A clamp squeezes a layer of loose bricks between two jaws. Bricks differ by up to 5 mm, and each one still has to be held. This part hangs on the outside of a jaw's beam and presses a row of pads inward.

From the beam's top edge, downward:
- Ten M8 threads in the beam: rows at 24 and 70 mm, five in each, 69 mm apart.
- Ten pads, 27 mm wide and 68 mm high, at 30 mm pitch, with their lower ends at 317 mm. Each has M5 screws 11 and 56 mm above that end.
- Each pad presses 20 mm above its lower end with 221 N.

Requirements:
- With all ten pressed, a pad gives at least 10 mm. Pressed alone, it gives at least 4 mm.
- It tilts by less than 8°, or it bears at the wrong height.
- Identical parts stand side by side at 300 mm.
- Several grips a minute for years; 480 a year.

Ten separate springs with one fixing suggest a single plate slit into fingers. It is 299 × 317 mm and 4.76 mm thick. Slits 2.5 mm wide and 167 mm long leave fingers 27.5 mm wide.

From the lower screws to the load is 227 mm. With all ten at 221 N, a finger gives about 16 mm and tilts by 6°. Of that, 221 × 147³ / (3 × 206,000 × 247) = 4.6 mm is its own, below the slit's end, so all three limits are met.

The weakest section runs through the lower screw holes, where 25.4 mm of width is left for each finger: 221 × 227 / 96 = 520 MPa. Structural steel would stay bent, so this is spring steel, hardened and tempered. The holes raise the stress locally, and a fatigue test has to confirm the life.

It is laser-cut and tapped while soft, then hardened between plates to stay flat. Pad threads are M5, straight into the fingers. Edges are broken by 0.3 mm. Each finger also has a plain 4 mm hole, 30 mm above its end.

CAD program (build123d, mm):

```python
"""Comb."""

from collections import namedtuple
from functools import cache
from build123d import *

PLATE_5 = 4.76
LEAD_IN = 1  # chamfer of seats and shaft ends
EDGE_BREAK = 0.3  # of cut edges that a hand meets, on pieces that aren't tumbled
PITCH = {3: 0.5, 4: 0.7, 5: 0.8, 6: 1, 8: 1.25, 10: 1.5, 12: 1.75, 16: 2, 20: 2.5, 24: 3}
TAP_DRILL = {3: 2.5, 4: 3.3, 5: 4.2, 6: 5, 8: 6.8, 10: 8.5, 12: 10.2, 16: 14, 20: 17.5, 24: 21}
CLEAR = {3: 3.4, 4: 4.5, 5: 5.5, 6: 6.6, 8: 9, 10: 11, 12: 13.5, 16: 17.5, 20: 22}
SUNK_HEAD = 2.24  # ISO 10642, in diameters
COMB, FINGERS, SLIT, FINGER = (300, 317), 10, 2.5, 167
PAD_SCREWS = {11: (11, 20), 56: (5.5, 16)}  # by their height on the pad: the head's level, and the length
COMB_SCREWS = ((-138, -69, 0, 69, 138), (-24, -70))
Holes = namedtuple("Holes", "places d depth kind pitch", defaults=["drill", None])  # drill, eased (its mouth broken), sunk, ream or tap (through); dowel (reamed) or blind (tapped)


def grid_of(place, xs, ys):
    return [place * Pos(x, y) for x in xs for y in ys]


def rounded(points, plane=Plane.XY):
    """A face from corners (x, y) or (x, y, radius)."""
    with BuildSketch() as sketch:
        Polygon(*[p[:2] for p in points], align=None)
        for x, y, r in (p for p in points if len(p) == 3):
            fillet(sketch.vertices().sort_by_distance((x, y, 0))[0], r)
    face = sketch.sketch.face()
    return plane * (face if face.normal_at().Z > 0 else -face)


def oblong(x0, x1, y0, y1, r, plane=Plane.XY):
    return rounded([(x0, y0, r), (x1, y0, r), (x1, y1, r), (x0, y1, r)], plane)


def turned(profile):
    """A body of revolution about Z from (radius, z) corners."""
    return Solid.revolve(rounded(profile, Plane.XZ), 360, Axis.Z)


def countersink(h):
    return SUNK_HEAD * int(h.d) if h.kind == "sunk" else h.d + 2 * EDGE_BREAK


def hole_body(h):
    r = h.d / 2
    if h.kind == "dowel":
        core, floor = r - (0.1 if r <= 6 else 0.25), -h.depth - 0.4
        return turned([(0, 0.5), (r, 0.5), (r, -h.depth), (core, -h.depth), (core, floor), (0, floor - 0.6 * core)])
    if h.kind in ("sunk", "eased"):
        mouth = countersink(h) / 2
        return turned([(0, 0.5), (mouth, 0.5), (mouth, 0), (r, r - mouth), (r, -h.depth), (0, -h.depth)])
    if h.kind != "blind":
        return turned([(0, 0.5), (r, 0.5), (r, -h.depth), (0, -h.depth)])
    core, floor = (h.d - h.pitch if h.pitch else TAP_DRILL[h.d]) / 2, -h.depth - 3 * (h.pitch or PITCH[h.d])
    return turned([(0, 0.5), (r, 0.5), (r, -h.depth), (core, -h.depth), (core, floor), (0, floor - 0.6 * core)])


def seat_body(s):
    r, top = s.d / 2, -s.start
    edge = {"fit": LEAD_IN, "lead": LEAD_IN, "plain": EDGE_BREAK}.get(s.kind)
    mouth = [(0, top), (r + edge, top), (r, top - edge)] if edge else [(0, top), (r, top)]
    return s.place * turned([*mouth, (r, -s.depth), (0, -s.depth)])


def machine(seats=(), holes=()):
    """Cuts seats and holes from the part that is being built."""
    for s in seats:
        add(seat_body(s), mode=Mode.SUBTRACT)
    for h in holes:
        tool = hole_body(h)
        add([place * tool for place in h.places], mode=Mode.SUBTRACT)


def plate(outline, thickness, holes=(), edge=0):
    with BuildPart() as piece:
        extrude(outline, thickness, dir=(0, 0, 1))
        if edge:
            chamfer(piece.faces().filter_by(Axis.Z).edges(), edge)
        machine(holes=holes)
    return piece.part


def through(places, d, thickness, kind="drill"):
    return Holes([Pos(0, 0, thickness) * p for p in places], d, thickness, kind)


FINGER_PITCH = COMB[0] / FINGERS
FINGER_X = [(k - (FINGERS - 1) / 2) * FINGER_PITCH for k in range(FINGERS)]
COMB_HOLES = [through(grid_of(Pos(0, -COMB[1]), FINGER_X, PAD_SCREWS), 5, PLATE_5, "tap"), through(grid_of(Pos(0, -COMB[1]), FINGER_X, [30]), 4, PLATE_5)]


@cache
def make_comb():
    half = COMB[0] / 2 - 0.5
    with BuildSketch() as comb:
        add(oblong(-half, half, -COMB[1], 0, 3))
        with Locations([(x + FINGER_PITCH / 2, -COMB[1]) for x in FINGER_X[:-1]]):
            SlotOverall(2 * FINGER, SLIT, rotation=90, mode=Mode.SUBTRACT)
        with Locations(grid_of(Pos(), *COMB_SCREWS)):
            Circle(CLEAR[8] / 2, mode=Mode.SUBTRACT)
    return plate(comb.sketch.face(), PLATE_5, COMB_HOLES, EDGE_BREAK)


result = make_comb()
```
